The dust bin slides into the rear of a robot vacuum and must click in and stay. A finger pushes this latch down to free it. Heights are from the floor, depths from the robot's centre, widths from the middle.

- Fixed catch on the robot: a bar 28 mm wide, front face at depth 149.65, lower edge at 69.8 high.
- Bin guides, at 36 high: 32.3 mm apart sideways, and at depths 142.1 and 156.5. Down-stops at 33 high.
- Bin's cover plate: 65 to 66.6 high, with slots at ±10.1 to ±12.9 wide and 142.6 to 149.8 deep.
- Finger opening in the bin's rear: 30 mm wide, 46 to 62 high.
- Spring: 13.5 mm outside, 0.8 mm wire, 25 mm free, 0.44 N/mm, standing at 16 high.

Someone will lift the robot by its bin: allow 34 N. The bin pulls out rearward. Make 60,000 a year.

The latch is a sliding ABS box with two hooks that rise through the cover's slots. At rest its underside is at 36 mm, so the spring is squeezed 5 mm and pushes with 2.2 N. An upright plate meets the cover at 65 mm and stops it there.

The hooks reach 72.1 mm, 2.3 mm past the catch's lower edge. The 3 mm of travel frees them with 0.7 mm to spare. Their fronts slope at 25 degrees, so pushing the bin in drives the latch down by itself. Their backs are almost upright and hold.

Lifting the robot puts 17 N on each hook, at most 5.5 mm above the slot that steadies it. Each is about 2.2 mm thick and 6.9 mm deep there, which gives about 5 MPa.

The box's top, at 50 mm, is the finger's shelf. The box is hollow from below with 1.6 mm walls. A rib across it takes the spring, and a 7 mm boss inside the coil keeps it from slipping off. It all draws straight up and down, so the mould needs no slides.

The part in build123d (millimetres):

```python
"""Latch. Pressed down through the opening in the bin's rear wall; the 25 degree ramps of its two hooks let the bin click in."""

from build123d import *

THIN = 1.6
DRAFT = 0.6
BAY_TOP = 69.8
LATCH_POST = (0.0, 149.3)
LATCH_W = 16.0
LATCH_FRONT = 142.3
LATCH_BACK = 156.3
LATCH_LOW = 36.0
LATCH_SHELF = 50.0
LATCH_TOP = 65.0
LATCH_TRAVEL = 3.0
CHEEK_X, CATCH_Y = (10.2, 12.8), 149.5  # the latch's two hooks
SIDE = Plane.YZ


def discs(diameter, *spots):
    with BuildSketch() as sketch:
        with Locations(*(spots or [(0, 0)])):
            Circle(diameter / 2)
    return sketch.sketch


def figure(*points):
    """A polygon; a point's third number rounds that corner."""
    with BuildSketch() as sketch:
        Polygon(*[p[:2] for p in points], align=None)
        for p in points:
            if len(p) > 2 and p[2]:
                fillet(sketch.vertices().sort_by_distance((*p[:2], 0))[0], p[2])
    return sketch.sketch


def oblong(x0, x1, y0, y1, radius=0):
    with BuildSketch() as sketch:
        with Locations(((x0 + x1) / 2, (y0 + y1) / 2)):
            RectangleRounded(abs(x1 - x0), abs(y1 - y0), radius) if radius else Rectangle(abs(x1 - x0), abs(y1 - y0))
    return sketch.sketch


def patch(length, width, radius=0, at=(0, 0)):
    return oblong(at[0] - length / 2, at[0] + length / 2, at[1] - width / 2, at[1] + width / 2, radius)


def both(shape):
    """A sketch and its mirror image on the other side."""
    return shape + shape.mirror(Plane.YZ)


def prism(sketch, start, end, lean=DRAFT, on=Plane.XY):
    """A sketch extruded from start to end; it narrows toward the end by lean degrees."""
    base = on.offset(start)
    solids = [extrude(base.location * face, amount=end - start, dir=on.z_dir, mode=Mode.PRIVATE).solid() for face in sketch.faces()]
    walls = lambda solid: [f for f in solid.faces() if abs(f.normal_at().dot(on.z_dir)) < 0.5]
    return Part([s.draft(walls(s), base, lean if end > start else -lean) for s in solids] if lean else solids)


def pad(*args, **words):
    add(prism(*args, **words))


def pocket(*args, **words):
    add(prism(*args, **words), mode=Mode.SUBTRACT)


tip = BAY_TOP + LATCH_TRAVEL - 0.7
with BuildPart() as part:
    pad(oblong(-LATCH_W, LATCH_W, LATCH_FRONT, LATCH_BACK, 1), LATCH_LOW, LATCH_SHELF)
    pocket(oblong(-LATCH_W + THIN, LATCH_W - THIN, LATCH_FRONT + THIN, LATCH_BACK - THIN), LATCH_LOW, LATCH_SHELF - THIN)
    pad(oblong(-LATCH_W + 1.2, LATCH_W - 1.2, LATCH_FRONT + 0.15, LATCH_FRONT + 2.2), LATCH_SHELF, LATCH_TOP)
    hook = figure((LATCH_FRONT + 0.2, LATCH_SHELF), (CATCH_Y + 0.25, LATCH_SHELF), (CATCH_Y, tip), (CATCH_Y - 0.6, tip), (LATCH_FRONT + 0.42, BAY_TOP - 0.6))
    add(prism(hook, -LATCH_W, LATCH_W, 0, SIDE) & prism(both(oblong(*CHEEK_X, 130, 160)), LATCH_SHELF, tip + 1))
    pad(patch(2 * LATCH_W - 2, 1.3, at=LATCH_POST), LATCH_SHELF - 1, LATCH_LOW)  # the spring bears on this rib, round the post
    pad(discs(7, LATCH_POST), LATCH_SHELF - 1, LATCH_LOW - 4)
    pocket(discs(4.2, LATCH_POST), LATCH_LOW - 4, LATCH_SHELF - THIN)

result = part.part
```
